This door closes the outboard part of a landing gear bay in the belly of an unmanned jet, flush with the skin round it. Measured in plan from the aircraft's centreline and nose, this door's part of the opening runs from 738 to 1,712 mm across and from 3,145 to 3,655 mm aft. Further inboard a second door closes the same opening, and its edge lies at 734 mm. The belly's surface, supplied as data, rises by about 300 mm from the inboard to the outboard edge. Two hinge arms, each 12 mm wide, are bonded to the inside along the front and rear edges, with their middles 490 mm apart. The door swings 96° on them. It must bear 5 kPa of air pressure either way, in rain and at -55 °C. Two are needed a year.

Between its arms the panel spans 478 mm clear. At 5 kPa a flat strip of 4 mm sheet reaches 0.005 × 478² / 8 ÷ (4² / 6) = 54 MPa. Aluminium 5052-H32 yields near 190 MPa. At 2 mm the stress would be four times as high, about 214 MPa, and the door would stay bent. So it is 4 mm.

The program measures that thickness straight up, though. Where the belly is steepest, at about 24°, the drawn panel is only 4 × cos 24° = 3.65 mm thick. The strip's stress there would be 54 × (4 / 3.65)² = 65 MPa, which still holds. Pressed from true 4 mm sheet with its outer face on the belly's surface, the panel stands up to 0.4 mm higher inside than drawn, and the arms must be trimmed by as much before they are bonded.

A flat strip would also bow by about 9 mm under that pressure. The curve across the belly stiffens the panel, but how much is left has to be measured.

The sheet is pressed to the belly's surface, then trimmed. 5052 takes that shape cold and resists corrosion. The edge keeps 4 mm inside its part of the opening all round, and so 8 mm from the inner door, which makes the door 966 x 502 mm in plan. It has no holes or ribs of its own, since the bonded arms carry it.

CAD program (CadQuery, mm):

```python
"""Port outer door."""

import math
import cadquery as cq

SKIN = 4
LENGTH, NOSE_R, SEAM = 4600, 1800, 2550
RIM_Z = 1050
EDGE = 2.1  # half the thickness of every sharp edge
TAIL_BOW = 2.5  # power of the bowed tail edge
LENS = [(-0.5, 0.62), (-0.25, 0.9), (0, 1), (0.25, 0.9), (0.5, 0.62), (0.72, 0.3), (0.86, 0.135), (1, 0), (1.3, -0.27), (2, -0.9)]  # share of the radius, share of the height
CROWN = [(0, 0), (300, 170), (600, 375), (800, 490), (950, 543), (1200, 570), (1600, 572), (2800, 572), (3300, 590), (3900, 610), (4800, 610)]
HALF_X = [0, 200, 400, 600, 800, 1000, 1200, 1400, 1560, 1680, 1760, 1840, 1940, 2100, 2300, 2600]
GRID_X = [-x for x in HALF_X[:0:-1]] + HALF_X
GRID_Y = [-60, 160, 400, 650, 900, 1150, 1400, 1650, 1900, 2150, 2400, 2570, 2680, 2760, 2850, 2960, 3100, 3250, 3420, 3600, 3800, 4000, 4200, 4420, 4660]
LEADING = 2745
ROOT_CHORD = 1640
WEDGE, KNEE = 0.125, 0.6  # slope of the aerofoil's straight rear part, and where on the chord that begins
MAIN_Y = 3400
BAY_HALF = 255
DOOR_GAP = 4
DOOR = (738, 1712, MAIN_Y - BAY_HALF, MAIN_Y + BAY_HALF)


def batten(rows):
    """A smooth curve through the rows of a table."""
    xs, ys = zip(*rows)
    h = [b - a for a, b in zip(xs, xs[1:])]
    bow, c, d = ([0.0] * len(xs) for _ in range(3))
    for i in range(1, len(h)):
        w = 2 * (h[i - 1] + h[i]) - h[i - 1] * c[i - 1]
        c[i], d[i] = h[i] / w, (6 * ((ys[i + 1] - ys[i]) / h[i] - (ys[i] - ys[i - 1]) / h[i - 1]) - h[i - 1] * d[i - 1]) / w
    for i in range(len(h) - 1, 0, -1):
        bow[i] = d[i] - c[i] * bow[i + 1]

    def at(x):
        i = min(max(sum(a <= x for a in xs) - 1, 0), len(h) - 1)
        t = (x - xs[i]) / h[i]
        return (1 - t) * ys[i] + t * ys[i + 1] + (((1 - t) ** 3 - (1 - t)) * bow[i] + (t ** 3 - t) * bow[i + 1]) * h[i] ** 2 / 6
    return at


lens, crown = batten(LENS), batten(CROWN)


def tail_edge(x):
    return LENGTH - (LENGTH - LEADING - ROOT_CHORD) * (abs(x) / SEAM) ** TAIL_BOW


def aerofoil(share):
    """Height over the chord as a share of it: a cubic nose that runs into a straight wedge."""
    if share < 0:
        return share * WEDGE * (3 / KNEE - 1)
    return WEDGE * (1 - share - (max(KNEE - share, 0) / KNEE) ** 3)


def swell(x, y):
    """Height of the body over its rim: the lens blended into the wing's centre section."""
    ahead, chord = tail_edge(x) - y, tail_edge(x) - LEADING
    if ahead < 0:
        return -swell(x, y + 2 * ahead)
    body = lens(math.hypot(x, min(y - NOSE_R, 0)) / NOSE_R) * crown(ahead)
    wing = chord * aerofoil((y - LEADING) / chord)
    return (body ** 3 + wing ** 3) ** (1 / 3) if min(body, wing) > 0 else max(body, wing)


def halved(grid):
    return sorted(grid + [(a + b) / 2 for a, b in zip(grid, grid[1:])])


def faired(heights, grid):
    """Poles of parabolas that follow the heights, and meet without a kink at the grid's lines."""
    poles = list(heights)
    for i in range(1, len(poles), 2):
        poles[i] = 2 * heights[i] - (heights[i - 1] + heights[i + 1]) / 2
    for k in range(1, len(grid) - 1):
        a, b = grid[k] - grid[k - 1], grid[k + 1] - grid[k]
        poles[2 * k] = (b * poles[2 * k - 1] + a * poles[2 * k + 1]) / (a + b)
    return poles


def net():
    """Poles of the lower outer surface, [y][x]."""
    columns = [faired([RIM_Z - (EDGE + swell(x, y)) for y in halved(GRID_Y)], GRID_Y) for x in halved(GRID_X)]
    return [faired(row, GRID_X) for row in zip(*columns)]


def weights(t):
    return (1 - t) ** 2, 2 * t * (1 - t), t ** 2


def tile(poles, i, j, box, margin=5, steps=10):
    """The skin over one cell of the grid, as far as it lies inside the box (x from, x to, y from, y to)."""
    x0, x1 = max(GRID_X[i], box[0]), min(GRID_X[i + 1], box[1])
    y0, y1 = max(GRID_Y[j], box[2]), min(GRID_Y[j + 1], box[3])

    def point(x, y):
        u = weights((x - GRID_X[i]) / (GRID_X[i + 1] - GRID_X[i]))
        v = weights((y - GRID_Y[j]) / (GRID_Y[j + 1] - GRID_Y[j]))
        return cq.Vector(x, y, sum(u[m] * v[n] * poles[2 * j + n][2 * i + m] for m in range(3) for n in range(3)))

    # the surface runs past the cell on every side, and the block trims it
    xs = [x0 - margin + (x1 - x0 + 2 * margin) * k / steps for k in range(steps + 1)]
    ys = [y0 - margin + (y1 - y0 + 2 * margin) * k / steps for k in range(steps + 1)]
    surface = cq.Face.makeSplineApprox([[point(x, y) for y in ys] for x in xs], tol=1e-4, minDeg=3, maxDeg=6)
    slab = cq.Solid.extrudeLinear(surface, cq.Vector(0, 0, SKIN))
    block = cq.Workplane("XY", origin=(x0, y0, 0)).box(x1 - x0, y1 - y0, 2 * RIM_Z, centered=False)
    return block.intersect(cq.Workplane(obj=slab)).val()


def skin_panel(box):
    """A piece of the lower skin, inside a box as seen from above."""
    poles = net()
    tiles = [tile(poles, i, j, box)
             for i in range(len(GRID_X) - 1) if GRID_X[i + 1] > box[0] and GRID_X[i] < box[1]
             for j in range(len(GRID_Y) - 1) if GRID_Y[j + 1] > box[2] and GRID_Y[j] < box[3]]
    return cq.Workplane(obj=tiles[0].fuse(*tiles[1:], glue=True, tol=1e-3)).clean()


x0, x1, y0, y1 = DOOR

result = skin_panel((x0 + DOOR_GAP, x1 - DOOR_GAP, y0 + DOOR_GAP, y1 - DOOR_GAP))
```
